This is the base plate of a small bench-mounted robot arm. It ties the arm's lower deck to the bench.

Datum: waist axis, x forward, underside on the bench.

- The deck lies on top, held by M4 screws from below at (±39, −62) and (±21, 24). Nothing may stand proud of the underside.
- M3 cap heads, 5.5 across and 3 high, hang under the deck at (±26, −62) and (±26, 11).
- A hex key must pass up to motor screws at (±15.5, −28.6) and (±15.5, −59.6).
- An M3 cable clip sits at (−44, 55).
- Four M5 bench screws, placed where you like; holes in the bench may be a little off.
- The arm tilts the plate with up to 10 N m, in any direction.
- Bench area: 250 x 160 mm. Dry classroom.
- 300 a year.

The tilting moment is small once the bench screws are well spread. Sideways, 10 N m from one edge to the rear screw on the other side, 131 mm away, is about 76 N. So I use most of the area allowed: the plate is 204 x 140, with the rear screws 122 mm apart and the front pair 62.

It is 6 mm 6061, laser-cut and black anodised. Six millimetres buries the 3 mm cap heads in plain 7 mm holes with 3 mm to spare above the bench. It also takes the M4 countersinks, 9 mm across, flush with the underside. The key passes through 6 mm holes.

The bench holes are slots, 6 wide and 9 long, all running along x. They forgive a bench hole that is up to 2 mm off fore and aft, but only 0.5 mm off sideways, which is too little for the brief. They must become round 9 mm holes, with washers 15 mm across under the screw heads, which gives 2 mm every way. With the slots as drawn, mark the bench through the plate before drilling. Notches at both ends remove plate that carries nothing and leave four toes, one round each bench screw. The clip's hole is tapped M3 straight into the plate.

CAD program (FreeCAD, mm):

```python
"""Foot."""

import math
import FreeCAD as App
import Part
from FreeCAD import Vector


def polar(r, angle, about=(0, 0)):
    return (about[0] + r * math.cos(math.radians(angle)), about[1] + r * math.sin(math.radians(angle)))


def circle_of(r, count, first=45, about=(0, 0)):
    return [polar(r, first + k * 360 / count, about) for k in range(count)]


def square_of(side, about=(0, 0)):
    return circle_of(side / math.sqrt(2), 4, 45, about)


def both_sides(points):
    """The points and their mirror images across the y axis."""
    return [*points, *[(-x, *rest) for x, *rest in reversed(points)]]


CLEAR = {2: 2.4, 3: 3.4, 4: 4.5, 5: 5.5}
NEMA_HOLES = 31
BELT_PITCH = 2
SMALL_TEETH = 20
LARGE_TEETH = 48
BASE_BELT = 158


def pitch_radius(teeth):
    return teeth * BELT_PITCH / (2 * math.pi)


def centres(belt, teeth=SMALL_TEETH):
    """Centre distance of the two pulleys on a belt of that length."""
    straight = belt - (teeth + LARGE_TEETH) * BELT_PITCH / 2
    step = pitch_radius(LARGE_TEETH) - pitch_radius(teeth)
    return (straight + math.sqrt(straight**2 - 8 * step**2)) / 4


FOOT_T = 6
FOOT_HEEL = [(-45, -17), (-60, -32), (-121, -32), (-121, -70), (-97, -70), (-94, -67), (-75, -67), (-72, -70)]
FOOT_TOES = [(47, -70), (83, -45), (83, -21), (57, 0, 4), (83, 21), (83, 45), (-15, 47, 10), (-38, 70, 6)]
BENCH_HOLES = [(-112, -61), (-112, 61), (74, -31), (74, 31)]
FOOT_BOLTS = both_sides([(39, -62), (21, 24)])
POSTS = both_sides([(26, -62), (26, 11)])
BASE_MOTOR_AT = (0, -centres(BASE_BELT))
BASE_MOTOR_SCREWS, KEY_HOLE, HEAD_HOLE = square_of(NEMA_HOLES, BASE_MOTOR_AT), 6, 7  # ways through the foot for a key and for the posts' screws
CLIP_AT = (-44, 55)  # trunk clip


def outline(points, radius):
    """A polygon with rounded corners; a third number is that corner's own radius."""
    corners = [Vector(p[0], p[1], 0) for p in points]
    arcs = []
    for i, (x, y, *own) in enumerate(points):
        r = own[0] if own else radius
        corner = corners[i]
        back = (corners[i - 1] - corner).normalize()
        ahead = (corners[(i + 1) % len(corners)] - corner).normalize()
        half = back.getAngle(ahead) / 2
        reach = r / math.tan(half)
        middle = corner + (back + ahead).normalize() * (r / math.sin(half) - r)
        arcs.append((corner + back * reach, middle, corner + ahead * reach))
    edges = []
    for i, (start, middle, end) in enumerate(arcs):
        edges.append(Part.Arc(start, middle, end).toShape())
        edges.append(Part.LineSegment(end, arcs[(i + 1) % len(arcs)][0]).toShape())
    return Part.Face(Part.Wire(edges))


def slot(x, y, separation, width):
    """A slot along x, through the foot."""
    h, r = separation / 2, width / 2
    edges = [
        Part.LineSegment(Vector(x - h, y - r, 0), Vector(x + h, y - r, 0)).toShape(),
        Part.Arc(Vector(x + h, y - r, 0), Vector(x + h + r, y, 0), Vector(x + h, y + r, 0)).toShape(),
        Part.LineSegment(Vector(x + h, y + r, 0), Vector(x - h, y + r, 0)).toShape(),
        Part.Arc(Vector(x - h, y + r, 0), Vector(x - h - r, y, 0), Vector(x - h, y - r, 0)).toShape(),
    ]
    return Part.Face(Part.Wire(edges)).extrude(Vector(0, 0, FOOT_T))


def drill(points, d, depth):
    """Plain holes from the XY plane along z."""
    return [Part.makeCylinder(d / 2, depth, Vector(x, y, 0)) for x, y in points]


def countersunk(x, y, r, head_r):
    """A through hole with a 90 degree countersink at z = 0."""
    profile = Part.makePolygon([
        Vector(0, 0, 0),
        Vector(head_r, 0, 0),
        Vector(r, 0, head_r - r),
        Vector(r, 0, FOOT_T),
        Vector(0, 0, FOOT_T),
        Vector(0, 0, 0),
    ])
    hole = Part.Face(profile).revolve(Vector(0, 0, 0), Vector(0, 0, 1), 360)
    return hole.translated(Vector(x, y, 0))


part = outline([*FOOT_HEEL, *FOOT_TOES, *[(x, -y) for x, y in reversed(FOOT_HEEL)]], 2).extrude(Vector(0, 0, FOOT_T))
part = part.cut([slot(x, y, 3, 6) for x, y in BENCH_HOLES])
part = part.cut(drill(BASE_MOTOR_SCREWS, KEY_HOLE, FOOT_T))
part = part.cut(drill(POSTS, HEAD_HOLE, FOOT_T))
part = part.cut([countersunk(x, y, CLEAR[4] / 2, 4.5) for x, y in FOOT_BOLTS])  # ISO 10642 M4
part = part.cut(drill([CLIP_AT], 3, FOOT_T))

result = part
Part.show(result)
```
